- Fills the gap between a gantry's rear tie and its runway, and so sets the distance between the two runways.
- Lies between two flat steel plates, each 270 wide and 320 high: one on the tie's end, the other on the runway. Each end of the tie has one shim.
- Datum: the plates' common centre. Six M12 bolts pass through, 108 to each side, at the centre's height and 130 above and below it.
- The gap is nominally 3 and is measured on each machine, once the runways are aligned.
- The bolts press the plates hard together; the joint must not bend them.
- It goes in sideways, before the bolts.
- Indoors. Eight a year.

If only the bolts' surroundings were packed, they would carry the clamping force, but the plates would lie hollow elsewhere. The tie's walls meet its plate between the left and the right bolts, so a push from the tie would bend it there. So the shim covers the whole face, 270 x 320, and both the clamping force and the push pass straight through.

The nominal thickness is 3 mm. What is actually fitted follows from the measured gap, so the outline is cut from whichever sheet is needed. Laser cutting suits that, as only the sheet changes.

The six holes are closed, 13.5 mm for M12, and keep metal all round each bolt. Open slots would let the shim be changed with the bolts only loosened, but the gauge is set once, before the bolts go in.

Galvanised sheet needs no paint. A coat of paint in the joint would add to the thickness and settle under the bolts.

CAD program (CadQuery, mm):

```python
"""Top tie shim."""

import cadquery as cq

SIDES = (-1, 1)


def corners(x, *ys):
    """Points mirrored about both axes."""
    return sorted({(i * x, j * y) for i in SIDES for j in SIDES for y in ys})


CLEAR = {5: 5.5, 6: 6.6, 8: 9, 10: 11, 12: 13.5, 16: 17.5}  # ISO 273, medium
TOP_TIE_PLATE, TOP_TIE_BOLTS = (270, 320, 20), corners(108, 0, 130)
TOP_TIE_SHIM = 3  # nominal; its thickness is chosen to set the gauge


def plate(size, *patterns, radius=3):
    """A rectangular plate on z = 0; each pattern is (diameter, centres)."""
    piece = (
        cq.Workplane("XY")
        .box(*size, centered=(True, True, False))
        .edges("|Z")
        .fillet(radius)
    )
    for d, spots in patterns:
        holes = cq.Workplane("XY").pushPoints(spots).circle(d / 2).extrude(size[2])
        piece = piece.cut(holes)
    return piece


result = plate((*TOP_TIE_PLATE[:2], TOP_TIE_SHIM), (CLEAR[12], TOP_TIE_BOLTS))
```
